Sunlight from above must not strike the camera's lens on our rover. Please design a shade for it.

Datum is the lens axis at the front face of the instrument box. The lens barrel is 15 mm across and stands 8 mm out of that face; its glass is 12 mm wide and lies 1 mm behind the rim. Two M2.5x8 screws, 15 mm to the left and right of the axis, go through the shade and the 1 mm box wall into the camera, which has 6 mm of thread. The lid's underside is 17 mm above the axis, the box's floor 22 mm below, and its nearer side 33 mm to one side.

Shade the whole lens from light more than 70° above its axis. Keep 30° round the axis clear, and more below it, where the tools work. Stray reflections spoil the picture. We build two rovers a year, each with one camera.

The shade is needed above and hardly at all below, so the mouth slopes: 18 mm deep at the top and 6 mm at the bottom. The top wall's inner face is 15.5 mm above the axis and ends 10.4 mm ahead of the glass. From the glass's lower edge that is atan(21.5/10.4) = 64°, so steeper light misses the whole lens. From the upper edge the view is free to about 42°. The lower wall ends behind the front of the barrel and hides nothing.

I mill it from solid 6061, 48 x 33 mm outside, with 1.5 mm walls, and black anodising keeps reflections down. Its top comes up to the lid. The floor is 2 mm thick and has a 16 mm hole for the barrel. The M2.5x8 screws pass floor and box wall and enter the camera by 5 mm, inside the shade where their heads are out of the way.

The model, in build123d:

```python
"""Hood. z points out of the box's front, y up, from the lens."""

from build123d import *

THIN = 1
HOOD_W = 48
HOOD_H = 33
HOOD_L = 18
HOOD_CHIN = 6
LENS_Z = -18
HOOD_SCREWS = (-15, 15)
CUT = Mode.SUBTRACT


def outline(points):
    """A face through points (u, v); a third number rounds that corner."""
    face = Face(Wire.make_polygon([p[:2] for p in points]))
    for p in points:
        if len(p) == 3:
            face = face.fillet_2d(p[2], [face.vertices().sort_by_distance((*p[:2], 0))[0]])
    return face if face.normal_at().Z > 0 else -face


def rect(u0, u1, v0, v1, r=0):
    return outline([(u, v, r) if r else (u, v) for u, v in ((u0, v0), (u1, v0), (u1, v1), (u0, v1))])


def disc(d, u=0, v=0):
    return Face(Wire.make_circle(d / 2, Plane((u, v, 0))))


def prism(face, axis, start, end, mode=Mode.ADD):
    """Extrudes a sketch drawn in (y, z), (x, z) or (x, y) along the third axis."""
    plane = {"x": Plane.YZ.offset(start), "y": Plane.XZ.offset(-start), "z": Plane.XY.offset(start)}[axis]
    way = {"x": (1, 0, 0), "y": (0, 1, 0), "z": (0, 0, 1)}[axis]
    extrude([plane * f for f in (face if isinstance(face, list) else [face])], amount=end - start, dir=way, mode=mode)


def holes(d, spots, axis, start, end):
    prism([disc(d, *spot) for spot in spots], axis, start, end, CUT)


HOOD_MOUTH = [(-LENS_Z - THIN, HOOD_L), (-LENS_Z - THIN - HOOD_H, HOOD_CHIN)]

top = HOOD_MOUTH[0][0]
with BuildPart() as part:
    prism(outline([(top - HOOD_H, 0), (top, 0), *HOOD_MOUTH]), "x", -HOOD_W / 2, HOOD_W / 2)
    prism(rect(1.5 - HOOD_W / 2, HOOD_W / 2 - 1.5, top - HOOD_H + 1.5, top - 1.5, 3.2), "z", 2, HOOD_L, CUT)
    holes(16, [(0, 0)], "z", 0, 2)
    holes(2.9, [(v, 0) for v in HOOD_SCREWS], "z", 0, 2)

result = part.part
```
